The rear castors of a hotel robot are bought units that end 25 mm below the steel arms they hang from. This part fills that gap. Everything is centred on the castor's swivel axis.

- Below: castor plate, 67 mm across the robot by 77 mm along it, four holes for M8 at 51.5 x 61.5 mm.
- Above: flat steel arm with M8 threads in the same pattern. The screws go in from below, through castor and part.
- Load: 400 N upward from the wheel, up to 24 mm off the swivel axis in any direction.
- It rides under the robot, over mopped floors.
- Keep it light; it moves with the sprung wheel.
- 6,000 a year.

At 6,000 a year an extruded section pays: 77 x 25 mm in 6061-T6, sawn to 67 mm and drilled in a jig. The section gives both seating faces and the height without milling. Its outline equals the castor's plate, so the plate is backed out to its edges.

Strength isn't the issue. The offset load makes 400 N x 24 mm = 9.6 N m, which one pair of screws 51.5 mm apart takes as about 190 N. So the middle can go: a slot of 47.5 x 9 mm runs through the section and saves about 77 g. It leaves 8 mm above and below, and 2.5 mm beside the screw holes. These are 9 mm, plain clearance for M8, since the threads are in the arm.

The model, in OpenSCAD:

```openscad
// Castor pad.

$fn = 96;

SIDES = [-1, 1];
CLEAR_8 = 9;  // ISO 273 medium
EPS = 0.1;

CASTOR_H = 100;
CASTOR_PLATE = [67, 77];
CASTOR_HOLES = [51.5, 61.5];
ROCKER_Z = 125;

module grid(centre, across, along) {
    for (i = SIDES, j = SIDES)
        translate([centre[0] + i * across / 2, centre[1] + j * along / 2])
            children();
}

module rectangle_rounded(width, height, r) {
    offset(r = r)
        square([width - 2 * r, height - 2 * r], center = true);
}

module pad_section() {
    difference() {
        rectangle_rounded(CASTOR_PLATE[1], ROCKER_Z - CASTOR_H, 1);
        rectangle_rounded(CASTOR_HOLES[1] - 14, 9, 2);
    }
}

module pad() {
    difference() {
        rotate([90, 0, 90])
            linear_extrude(height = CASTOR_PLATE[0], center = true)
                pad_section();
        grid([0, 0], CASTOR_HOLES[0], CASTOR_HOLES[1])
            cylinder(h = ROCKER_Z - CASTOR_H + 2 * EPS, d = CLEAR_8, center = true);
    }
}

pad();
```
